Needed: a part that holds a pair of 17 mm ball bearings down in their housing, on the drive screw of a syringe pump.

Measure heights from the top face of the bearings' outer rings. The housing's flange, 34 mm in diameter, lies 0.6 mm lower and has four 2.9 mm holes on a 26.5 mm circle. M2.5 threads in the frame lie below them. The inner ring and a 9 mm collar on the screw turn in the middle; the inner ring is 9.5 mm across, and nothing may touch either. A carriage comes down to 3.3 mm above the rings, and nothing may stand in its way. The screw can pull upward with 400 N at a stall, and the outer rings must not shift or creep. Indoor use, lightly oiled. The run is 500 a year.

A flat ring does this. It has no fitted diameter, so I cut it by laser from 6061 sheet and make the countersunk holes in a jig.

The hole is 14.4 mm. It overlaps the upper 17 mm outer ring by 1.3 mm all round and stays 2.4 mm clear of the inner ring. The outside follows the housing at 34 mm.

With 3.3 mm of headroom, the thickness is 2.5 mm, which leaves 0.8 mm under the carriage. Raised screw heads wouldn't fit in that, so the four M2.5 screws are countersunk. Their cones take 1.4 mm and leave 1.1 mm of plain hole.

The underside is flat, without a step. It lands on the upper bearing and spans the 0.6 mm gap to the housing, so all the screws' force goes into the outer rings.

The model, in CadQuery:

```python
"""Bearing retainer."""

import math
import cadquery as cq

FRAME_M = 2.5  # thread of the frame's screws
SINK_D = 5.7  # countersink for ISO 10642 M2.5
HOUSING_FLANGE = 34
HOUSING_LIP_D = 14.4
HOUSING_PCD, RETAINER_T = 26.5, 2.5
HOUSING_SCREWS = [(HOUSING_PCD / 2 * math.cos(math.radians(a)), HOUSING_PCD / 2 * math.sin(math.radians(a))) for a in range(45, 360, 90)]
CLEAR = {2: 2.4, 2.5: 2.9, 3: 3.4, 4: 4.5, 5: 5.5}


retainer = (
    cq.Workplane("XY")
    .circle(HOUSING_FLANGE / 2)
    .circle(HOUSING_LIP_D / 2)
    .extrude(RETAINER_T)
    .faces(">Z")
    .workplane(origin=(0, 0, RETAINER_T))
    .pushPoints(HOUSING_SCREWS)
    .cskHole(CLEAR[FRAME_M], SINK_D, 90)
)

result = retainer
```
